This cover closes a toy car's wheel drive and is the outer bearing of its output axle. z = 0 is the drive's mounting plane, z points to the wheel.

The case below is 24 x 15.8 mm and meets the cover at z = 4. It has two 1.38 mm pegs, 1.6 high, at (7.9, -6.2) and (-7.9, 6.2). Four 1.4 mm tapping screws come up at (±10.15, ±5.75) and end at z = 8.8.

The acetal axle turns at x = 4. It has a 7.2 mm flange up to z = 12, then a 5.2 mm journal to 14.8, which gets silicone grease that is safe on ABS and acetal. Its inner end is steadied at z = 5.7. Gears fill the inside up to z = 9.7 and 5.6 mm either side of y = 0. A fixed 1.0 mm shaft at x = -3 ends at z = 11.9 and needs support.

The wheel's floor turns at z = 15.3. It puts 2 N across the axle, as far out as z = 38, and up to 1.2 N along it at 40 mm radius, at 120 rpm. Dry indoor use, 80,000 a year.

The journal carries at most (2 x (38 - 5.7) + 1.2 x 40) / (13.35 - 5.7) = 15 N. On a bore 5.2 mm wide and 2.5 long that is 1.1 MPa, so greased acetal can run straight in the ABS cover, and I leave out a bearing. The bore has 0.12 mm of play.

The cover is injection moulded and parted at its rim, with the bearing, the shaft's seat and the peg holes all on the core, so they keep their places to each other. Each long side has three panels sunk 0.4 mm and no draft, so the mould needs a slide on each of these two sides. The roof is at z = 11, and only a 10 mm boss goes on to 14.6, 0.7 short of the wheel. A low hump beside it covers the seat of the 1 mm shaft.

One peg goes into a round hole. The other gets a slot 0.3 mm longer along the line between them, so shrinkage can't make them bind. The screws cut their own threads in posts, 4.8 mm deep. Inside, the ceiling at 9.8 clears the gears.

CAD program (build123d, mm):

```python
"""Servo top."""

import math
from build123d import *

PITCH = 8
DRAFT = 0.6
SLOPE = math.tan(math.radians(DRAFT))
CASE_X, CASE_Y, CASE_WALL, CASE_PANEL = 12, 7.9, 1.2, 0.4
ROOM_X, ROOM_Y = CASE_X - CASE_WALL, 6
HIGH_SEAM = 4
CASE_TOP = 11
BOSS_TOP = 14.6
BOSS_D = 10
CASE_SCREW_X, CASE_SCREW_Y, CASE_SCREW_D, CASE_SCREW_L, CASE_SCREW_SEAT = 10.15, 5.75, 1.4, 24, -15.2
POST_R = 1.87
CEILING = CASE_TOP - CASE_WALL
DOWEL_X, DOWEL_Y, DOWEL_D, DOWEL_H, DOWEL_BOSS_D, DOWEL_SLOT = 7.9, 6.2, 1.4, 1.6, 2.6, 0.3  # two pegs set the top cover on the body, one in a hole and one in a slot
STAGES = [(0.2, 9, 28), (0.25, 11, 45), (0.25, 13, 43), (0.4, 9, 26)]  # module, pinion and wheel, from the motor on: 1:122 in all
CENTRES = [module * (pinion + wheel) / 2 for module, pinion, wheel in STAGES]
OUTPUT_X = 4
MIDDLE_X = OUTPUT_X - CENTRES[-1]
MIDDLE_SHAFT = (1, -0.1, 12)
FINGER_R = 3.55
CLUTCH_TOP = 12
JOURNAL_D = 5.2
JOURNAL_PLAY = 0.12


def row(count, pitch=PITCH):
    return [pitch * (k - (count - 1) / 2) for k in range(count)]


def outline(points, plane=Plane.XY):
    """A face through points; three points in a list are an arc."""
    with BuildSketch(plane) as sketch:
        with BuildLine():
            runs = [p if isinstance(p, list) else [p] for p in points]
            for run, after in zip(runs, runs[1:] + runs[:1]):
                if len(run) == 3:
                    ThreePointArc(*run)
                if math.dist(run[-1], after[0]) > 1e-6:
                    Line(run[-1], after[0])
        make_face()
    return sketch.sketch


def turned(points, axis=Axis.Z):
    """A solid of revolution: (radius, z) about Z, or (x, radius) about X."""
    with BuildPart() as solid:
        revolve(outline(points, Plane.XZ if axis == Axis.Z else Plane.XY), axis)
    return solid.part


def peg(diameter, start, end):
    """A round boss or hole from z = start, narrowing by the draft toward z = end."""
    return turned([(0, start), (diameter / 2, start), (diameter / 2 - SLOPE * abs(end - start), end), (0, end)])


def case_screws():
    return [(x * CASE_SCREW_X, y * CASE_SCREW_Y) for x in (1, -1) for y in (1, -1)]


def case_block(z0, z1, parting, panel_from, panel_to):
    """A slice of the case: draft on its ends, three sunk panels in each side."""
    lean = lambda z: CASE_X - SLOPE * abs(z - parting)
    heights = sorted({z0, parting, z1})
    with BuildPart() as block:
        extrude(outline([*[(lean(z), z) for z in heights], *[(-lean(z), z) for z in heights[::-1]]], Plane.XZ), CASE_Y, both=True)
        with Locations(*[(x, side * CASE_Y, (panel_from + panel_to) / 2) for x in row(3, 7.5) for side in (1, -1)]):
            Box(6.6, 2 * CASE_PANEL, panel_to - panel_from, mode=Mode.SUBTRACT)
    return block.part


def case_dowels():
    return [(DOWEL_X, -DOWEL_Y), (-DOWEL_X, DOWEL_Y)]


def case_room(mouth, floor, x0=-ROOM_X, dowels=()):
    """A room inside the case, round the screw posts and the pegs' bosses; it narrows from its mouth to its floor."""
    lean = SLOPE * abs(floor - mouth)
    with BuildPart() as room:
        loft([outline([(x0 + d, d - ROOM_Y), (ROOM_X - d, d - ROOM_Y), (ROOM_X - d, ROOM_Y - d), (x0 + d, ROOM_Y - d)], Plane.XY.offset(z)) for z, d in ((mouth, 0), (floor, lean))], ruled=True)
        add([Pos(*at) * peg(diameter, floor, mouth) for diameter, places in ((2 * POST_R, case_screws()), (DOWEL_BOSS_D, dowels)) for at in places], mode=Mode.SUBTRACT)
    return room.part


def seat(diameter, mouth, floor, lead=0.2):
    """A plain bore from z = mouth, with a lead-in."""
    way = math.copysign(lead, floor - mouth)
    return turned([(0, mouth), (diameter / 2 + lead, mouth), (diameter / 2, mouth + way), (diameter / 2, floor), (0, floor)])


near, far = case_dowels()
with BuildPart() as cover:
    add(case_block(HIGH_SEAM, CASE_TOP, HIGH_SEAM, HIGH_SEAM + 0.9, CASE_TOP - 0.9))
    with Locations((OUTPUT_X, 0)):
        add(peg(BOSS_D, CASE_TOP, BOSS_TOP))
    with BuildSketch(Plane.XY.offset(CASE_TOP)):
        with Locations((MIDDLE_X + 1, 0)):
            RectangleRounded(7, 4.4, 1)
    extrude(amount=2.4, taper=DRAFT)
    add(case_room(HIGH_SEAM, CEILING, dowels=case_dowels()), mode=Mode.SUBTRACT)
    with Locations((OUTPUT_X, 0)):
        add([peg(2 * FINGER_R + 0.5, CEILING, CLUTCH_TOP + 0.1), seat(JOURNAL_D + JOURNAL_PLAY, CLUTCH_TOP + 0.1, BOSS_TOP)], mode=Mode.SUBTRACT)
    with Locations((MIDDLE_X, 0)):
        add(seat(MIDDLE_SHAFT[0] + 0.02, CEILING, sum(MIDDLE_SHAFT[1:]) + 0.2), mode=Mode.SUBTRACT)
    with BuildSketch(Plane.XY.offset(HIGH_SEAM)):
        with Locations(near):
            Circle(DOWEL_D / 2)
        with Locations(far):
            SlotCenterToCenter(DOWEL_SLOT, DOWEL_D, rotation=-math.degrees(math.atan2(DOWEL_Y, DOWEL_X)))
    extrude(amount=DOWEL_H + 0.3, mode=Mode.SUBTRACT)
    with Locations(*case_screws()):
        add(peg(0.8 * CASE_SCREW_D + 0.05, HIGH_SEAM, CASE_SCREW_SEAT + CASE_SCREW_L + 0.8), mode=Mode.SUBTRACT)

result = cover.part
```
